A floor-cleaning robot charges through two metal contacts in its rear wall. This part frames one contact, holds it and insulates it.

- The wall is 3 mm thick. Its outside radius is 165 mm at the top edge, 9.5 mm above the opening's middle, and shrinks downward by a draft of 0.6°.
- The opening is 29 mm wide and 13 mm high at the wall's inside, with 3 mm corners. Toward the outside one end leans out by 13°, for the mould's side core, and the other sides by 1°.
- The part goes in from inside and should end flush with the wall's outside.
- The contact is a strap 20 x 5 mm, 0.4 mm thick. Its two ends are bent back into legs 9 mm long, with an inside bend radius of 1.2 mm.
- The strap goes in from outside, centred in the opening, with the middle of its face 0.1 mm below the wall's surface. Its legs must be reachable from behind for a soldered lead.
- It carries 3 A at 20 V, near wet mops.
- 120,000 are needed a year.

The frame has to insulate, follow a curved wall and grip a strap without extra pieces. Moulded ABS does all three, from a tool with two halves and an edge gate. The grade is flame-retardant, UL 94 V-0: plain ABS burns on once lit, and a dirty contact can run hot at 3 A while nobody watches.

The front fills the opening at the wall's inside and follows the wall's curve. At the outside, the opening's leaning end leaves a groove about 0.85 mm wide. Behind the wall a flange of 31.2 x 15.2 mm, 1.2 mm thick, laps the edge by 1.1 mm all round and is bonded there. That bond alone takes a push from the dock.

A pocket of 21.7 x 6.3 mm leaves an insulating gap round the strap. In it stands a web 16 mm long that backs the strap's face. It is shorter than the 16.8 mm flat between the bends, so the strap seats on the web and not on its radii.

Two slots let the legs through. Their inner edges are 19.24 mm apart and the legs 19.2 mm, so the legs grip the plastic between them. The slots are 5.2 mm high and the strap is 5 mm wide, which leaves 0.2 mm of play: in slots 5 mm high, a strap slightly over its width would jam.

The model, in FreeCAD:

```python
"""Contact bezel, in flame-retardant ABS (UL 94 V-0). The origin is on the axis of the wall's curve, and the opening's middle is at y = 14.5; y points to the floor and z out of the wall."""

import math
import FreeCAD as App
import Part
from FreeCAD import Vector

LEFT, RIGHT = 1, -1
SIDES = (LEFT, RIGHT)
DRAFT = 0.6
WALL = 3  # hull
PLAY = 0.2  # of the strap's width in its slots
GRIP = 0.04
RADIUS = 165
SEAM_Z = 5  # the wall's top edge, where its outside radius is RADIUS
PANE_Z, PANE_H = 14.5, 13
BEZEL_W = 29
CONTACT_W = 20
CONTACT_H = 5
CONTACT_T = 0.4
CONTACT_BEND = 1.2


def sin(angle):
    return math.sin(math.radians(angle))


def cos(angle):
    return math.cos(math.radians(angle))


def tan(angle):
    return math.tan(math.radians(angle))


def centred(w, h, r, at, z):
    """A rectangle with rounded corners, as a wire at height z."""
    arcs = []
    for sx, sy, start in ((1, 1, 0), (-1, 1, 90), (-1, -1, 180), (1, -1, 270)):
        centre = Vector(at[0] + sx * (w / 2 - r), at[1] + sy * (h / 2 - r), z)
        arcs.append([centre + Vector(r * cos(a), r * sin(a), 0) for a in (start, start + 45, start + 90)])
    edges = []
    for i, arc in enumerate(arcs):
        edges.append(Part.Arc(*arc).toShape())
        edges.append(Part.LineSegment(arc[2], arcs[(i + 1) % 4][0]).toShape())
    return Part.Wire(edges)


def drafted(w, h, r, at, root, tip, draft=DRAFT):
    """A profile drawn from its root to its tip, narrowing on the way."""
    inset = abs(tip - root) * tan(draft)
    return Part.makeLoft([centred(w, h, r, at, root), centred(w - 2 * inset, h - 2 * inset, r - inset, at, tip)], True, True)


def wall_r(z, inset=0):
    return RADIUS - inset - (z - SEAM_Z) * tan(DRAFT)


def barrel(inset):
    """All that lies inside the side wall, with x along the wall, y toward the floor, z the radius."""
    cone = Part.makeCone(wall_r(-6, inset), wall_r(90, inset), 96, Vector(0, 0, -6))
    return cone.rotated(Vector(0, 0, 0), Vector(1, 0, 0), -90)


def pane(w, h, z):
    """A window that fills its opening flush, with a flange that is bonded behind the wall."""
    inner, outer = math.sqrt(wall_r(z, WALL + 4) ** 2 - (w / 2 + 2) ** 2), RADIUS + 1
    window = drafted(w - 0.06, h - 0.06, 2.97, (0, z), inner, outer).common(barrel(0))
    flange = Part.Face(centred(w + 2.2, h + 2.2, 4, (0, z), inner)).extrude(Vector(0, 0, outer - inner)).common(barrel(WALL))
    return window.fuse(flange).cut(barrel(WALL + 1.2)).removeSplitter()


CONTACT_R = wall_r(PANE_Z) - 0.1  # the contact's face

bezel = pane(BEZEL_W, PANE_H, PANE_Z)
bezel = bezel.cut(drafted(CONTACT_W + 1.8, CONTACT_H + 1.4, 0.5, (0, PANE_Z), RADIUS + 1, CONTACT_R - CONTACT_BEND - CONTACT_T, draft=2))
pad = Part.makeBox(CONTACT_W - 4, CONTACT_H, 2 - CONTACT_T, Vector(-(CONTACT_W - 4) / 2, PANE_Z - CONTACT_H / 2, CONTACT_R - 2))
bezel = bezel.fuse(pad).removeSplitter()
for s in SIDES:
    x0, x1 = sorted((s * (CONTACT_W / 2 - CONTACT_T + GRIP / 2), s * (CONTACT_W / 2 + 0.6)))
    bezel = bezel.cut(Part.makeBox(x1 - x0, CONTACT_H + PLAY, RADIUS - 150, Vector(x0, PANE_Z - (CONTACT_H + PLAY) / 2, 150)))

result = bezel.removeSplitter()
Part.show(result)
```
